- Fastens a plastic foot to the cloth of a therapy glove, from the skin's side, without tools.
- Datum: the cloth's outer face, midway between the foot's two holes; z points away from the skin.
- Cloth: 2 mm soft neoprene with punched holes, to be squeezed to 1.2 mm under the foot.
- Foot: 7 mm long (y), sole 2.15 mm thick, holes 3.4 mm across at x = ±5.5. Above the sole is a window 16.4 mm wide, up to z = 5.2.
- Pull: 46 N at a fingertip, where 12.4 N of suction acts 13 mm above the cloth and the foot tips over an edge 3.5 mm behind the holes.
- A finger lies against it: no sharp edges, and no more than 0.2 mm proud of the cloth's inner face.
- Needed: 1,350,000 a year.

With the cloth squeezed to 1.2 mm, a 0.9 mm bar ends only 0.1 mm proud of its inner face. The neoprene pushes it back until the catches rest on the sole, so the pegs measure 3.35 mm between bar and catch: 2.15 mm for the sole and 1.2 mm for the cloth. Pegs with 0.2 mm of play above the sole would let the cloth swell to 1.4 mm and the bar stand 0.3 mm proud, 0.1 mm too much. The bar is 17 x 6 mm with round ends, and its skin-side edge is rounded by 0.45 mm.

Two 3.3 mm pegs stand on it, each split by a 1.3 mm slit. Their heads are 4.1 mm wide, so each prong springs in by 0.35 mm to pass the hole. A prong 1 mm thick and 3.35 mm long, whose round outside lies 0.59 mm from its neutral axis, is then strained by 3 x 0.59 x 0.35/3.35² = 5.5 percent, which suits acetal for a snap made once. The catches are flat underneath. To snap them in, the cloth is pressed to 1 mm for a moment; they then sit 0.2 mm above the sole, so the heads can open fully. Under half the pull, 23 N, a peg sees about 5.3 MPa.

Injection moulding with the parting through both pegs forms heads and slits without slides.

CAD program (OpenSCAD, mm):

```openscad
// Backer.

$fn = 96;

SOLE = 2.15;
PEG_D = 3.3;
PEG_X = 5.5;
PEG_SLIT = 1.3;
PEG_CATCH = 0.4;
PEG_HEAD = 2.2;
PEG_TIP = 2.5;
BACKER = [17, 6, 0.9];
BACKER_GAP = 1.2;  // to which the cloth is squeezed under a foot

length = BACKER[0];
width = BACKER[1];
thick = BACKER[2];
catch = SOLE;  // the squeezed cloth holds the catches down on the sole
eps = 0.01;

// The head of a split pin, from z on: each half of the pin is set out by the catch, and slopes to the tip.
module snap_head(d, catch, z, length, tip) {
    hull()
        for (x = [-catch, catch])
            translate([x, 0, z])
                cylinder(h = length, r1 = d / 2, r2 = tip / 2 - catch);
}

module peg() {
    difference() {
        union() {
            translate([0, 0, -BACKER_GAP - eps])
                cylinder(h = BACKER_GAP + catch + 2 * eps, d = PEG_D);
            snap_head(PEG_D, PEG_CATCH, catch, PEG_HEAD, PEG_TIP);
        }
        translate([-PEG_SLIT / 2, -width / 2, -BACKER_GAP - 2 * eps])
            cube([PEG_SLIT, width, BACKER_GAP + catch + PEG_HEAD + 3 * eps]);
    }
}

// One round end of the plate, its lower edge rounded.
module plate_end() {
    r = thick / 2;
    rotate_extrude()
        polygon(concat(
            [[0, 0], [0, -thick]],
            [for (i = [0:24]) let (a = -90 + i * 90 / 24)
                [width / 2 - r + r * cos(a), -thick + r + r * sin(a)]],
            [[width / 2, 0]]
        ));
}

module plate() {
    hull()
        for (side = [-1, 1])
            translate([side * (length - width) / 2, 0, -BACKER_GAP])
                plate_end();
}

union() {
    plate();
    for (x = [-PEG_X, PEG_X])
        translate([x, 0, 0])
            peg();
}
```
